- Takes the motor's belt in a two-stage drive and turns the pinion of the next stage.
- Belt: 3 mm pitch GT, 71 teeth, 10 mm wide, from a 16-tooth motor pulley flanged on both sides, 50.76 mm away.
- Datum: lower end of the pinion, z = 0. The belt runs from z = -1 to 9.
- The pinion has 16 teeth of the same 3 mm profile, 14.5 mm across, and runs up through the pulley. The second belt runs on it from z = 12, its back at Ø16.9, and needs a ledge under its edge.
- The shaft's head, Ø16 × 2 mm, sits directly below z = 0.
- Beneath is a round recess, 58 mm across, with its floor at z = -5.
- Torque 2.2 N m peak, reversing; belt pull 86 N.
- 600 a year.

Belt length and centre distance call for 54 teeth, a reduction of 3.375. I saw the blank from toothed 6061 bar and turn it, so no outer teeth need cutting.

The pinion's own teeth serve as the spline. The bore is broached to their profile with 0.02 mm of play for retaining compound, so no key weakens the small pinion. Over 11.5 mm of length, 2.2 N m presses the tooth flanks with under 2 MPa.

The pulley is 14 mm high. A pocket in its underside, 36 mm across and 2.5 mm deep, takes the shaft's head. The teeth are 11 mm wide for the 10 mm belt. Below them is a 45.9 mm seat, 1 mm high, whose edge is staked over a bought flange; the motor pulley's flanges guide the belt's upper side. On top a rim, 20 mm across and 2 mm high, ends 0.5 mm under the second belt and is wider than its back.

The model, in FreeCAD:

```python
"""Layshaft pulley. Its bore is broached to the pinion's teeth, which carry the torque as a spline.
Here z = 0 is the pulley's underside, 2.5 mm below the pinion's lower end"""

import math
import FreeCAD as App
import Part
from FreeCAD import Vector

FIRST_BELT = dict(pitch=3, small=16, large=54, teeth=71, width=10, z=195.5)
SECOND_BELT = dict(pitch=3, small=16, large=54, teeth=78, width=15, z=208.5)
PITCH_LINE = {3: 0.38}
GROOVE = {3: (1.14, 0.85, 1.52, 0.61, 0.25)}
LAY_PULLEY_H, LAY_PULLEY_POCKET, LAY_PULLEY_RIM = 14, (36, 2.5), (20, 2)  # the rim on top carries the output belt: across, high
FLANGE_T, FLANGE_PLAY, STAKE = 1, 0.1, 0.5  # the flanges under the belts are staked on
FIRST_FLANGE = (55, 46)
BOND = 0.02


def prism(face, start, end):
    return face.translated(Vector(0, 0, start)).extrude(Vector(0, 0, end - start))


def turned(profile):
    """A solid of revolution from (radius, z) points."""
    points = [Vector(r, 0, z) for r, z in profile]
    face = Part.Face(Part.makePolygon(points + points[:1]))
    return face.revolve(Vector(0, 0, 0), Vector(0, 0, 1), 360)


def spun(point, angle):
    """The point turned about the z axis, in degrees."""
    return App.Rotation(Vector(0, 0, 1), angle).multVec(point)


def along(way, length):
    """A vector of the given length in the direction of way."""
    return way * (length / way.Length)


def toothed_section(pitch, teeth, grow):
    depth, root, flank, offset, corner = GROOVE[pitch]
    tip = teeth * pitch / (2 * math.pi) - PITCH_LINE[pitch]
    # Half a groove on the x axis: the centres of root, flank and rounded tip
    a = Vector(tip - depth + root, 0, 0)
    b = a + Vector(math.sqrt((flank - root) ** 2 - offset**2), -offset, 0)
    turn = math.acos(((tip - corner) ** 2 + b.Length**2 - (flank + corner) ** 2) / (2 * (tip - corner) * b.Length))
    c = along(spun(b, math.degrees(turn)), tip - corner)
    arcs = [(a, root - grow, Vector(-1, 0, 0), a - b), (b, flank - grow, a - b, c - b), (c, corner + grow, b - c, c),
            (Vector(0, 0, 0), tip + grow, c, spun(Vector(1, 0, 0), 180 / teeth))]
    half = [[centre + along(way, r) for way in (u, along(u, 1) + along(v, 1), v)] for centre, r, u, v in arcs]
    other = [[Vector(p.x, -p.y, 0) for p in reversed(arc)] for arc in half]
    tooth = [other[2], other[1], [other[0][0], half[0][0], half[0][2]], half[1], half[2],
             [half[3][0], half[3][2], spun(other[2][0], 360 / teeth)]]
    return Part.Face(Part.Wire([Part.Arc(*[spun(p, 360 * (k + 0.5) / teeth) for p in arc]).toShape()
                                for k in range(teeth) for arc in tooth]))


def pulley_bar(belt, wheel, grow=0):
    """The section of toothed bar with the belt's own round grooves; grow gives a hole for it."""
    return toothed_section(belt["pitch"], belt[wheel], grow)


def flange_seat(flange, z=0, staked=False):
    """The outline of a flange's seat, from z up. Staking rolls its edge out into the flange's countersink."""
    r = (flange[1] - FLANGE_PLAY) / 2
    notch = [(r - STAKE - 0.2, z), (r - STAKE / 2 - 0.2, z + STAKE), (r - 0.2, z)]
    return ([*notch, (r + STAKE, z), (r, z + STAKE)] if staked else [(r, z)]) + [(r, z + FLANGE_T)]


staked = True

(pocket, deep), (rim, high) = LAY_PULLEY_POCKET, LAY_PULLEY_RIM
pulley = prism(pulley_bar(FIRST_BELT, "large"), FLANGE_T, LAY_PULLEY_H - high)
pulley = pulley.fuse(turned([(0, 0), *flange_seat(FIRST_FLANGE, 0, staked), (0, FLANGE_T)]))
pulley = pulley.fuse(Part.makeCylinder(rim / 2, high, Vector(0, 0, LAY_PULLEY_H - high))).removeSplitter()
pulley = pulley.cut(Part.makeCylinder(pocket / 2, deep))
pulley = pulley.cut(prism(pulley_bar(SECOND_BELT, "small", BOND), 0, LAY_PULLEY_H))

result = pulley
Part.show(result)
```
